- A rocker with two pairs of road wheels swings on a fixed pin. This part closes the pin's outer end and takes the rocker's side thrust.
- Datum: the rocker's outer face.
- The rocker's bush has a PTFE-lined flange, flat from 28 to 35 mm across, that stands 1.5 mm proud.
- The pin is 25 mm thick up to a shoulder at 1.7 mm, whose edge has a 0.8 mm chamfer, then 20 mm with an M20 thread and lock nut, 30 mm across flats.
- A V-ring seal runs against the rocker's face. It needs a 37 mm seat and takes up 6 mm from that face.
- Thrust in a skid turn: at worst 5.5 kN, one track's 6.9 kN at 0.8 friction.
- Mud, water, slow swinging. 60 a year.

The nut clamps this ring against the pin's shoulder, so the rocker keeps 0.2 mm of play on this side, as long as the nut is tightened to no more than 200 N m. The shoulder bears on only some 100 mm², from the ring's bore to its own chamfer at 23.4 mm. At 200 N m the nut pulls about 50 kN, which gives 500 MPa there; the 400 N m usual for an M20 of class 8.8 would give 1000 MPa, and crush quenched and tempered 42CrMo4, which yields at about 750.

Its outside is the seal's seat, 37 mm, which also covers the bush's whole 35 mm flange. The thrust spreads over about 350 mm², so 5.5 kN gives some 16 MPa, which a lined flange carries easily.

The seal reaches 6 mm from the rocker, and the ring starts at 1.7 mm. A thickness of 8 mm therefore seats the seal fully and leaves 3.7 mm before the nut. The bore is 20.5 mm, free on the thread.

It is turned and parted from quenched and tempered 42CrMo4 bar, because the narrow shoulder presses hard on it, then black zinc plated.

CAD program (build123d, mm):

```python
"""Thrust washer. It carries the outer seal. The origin is the ring's middle, 5.7 mm out from the rocker's face; z is the pin's axis."""

from build123d import *

BOGIE_SEAL = (37, 6)
BOGIE_BUSH = (25, 28, 16.5, 35)  # ISO 3547
TRACK_W = 300
HULL_W = 200
ARM_T = 48
TRAIL_W = HULL_W + 3
BOGIE_FACE = ARM_T / 2 + 1.5 + 0.2
PIN_HEAD = 6
THRUST_WASHER = 8
BOGIE_PIN = (BOGIE_BUSH[0], 20, 32, TRAIL_W - TRACK_W + PIN_HEAD, BOGIE_FACE, 59)
shank = BOGIE_PIN[1]
outside = BOGIE_SEAL[0]
length = THRUST_WASHER
play = 0.5

with BuildPart() as ring:
    Cylinder(outside / 2, length)
    Hole((shank + play) / 2)

result = ring.part
```
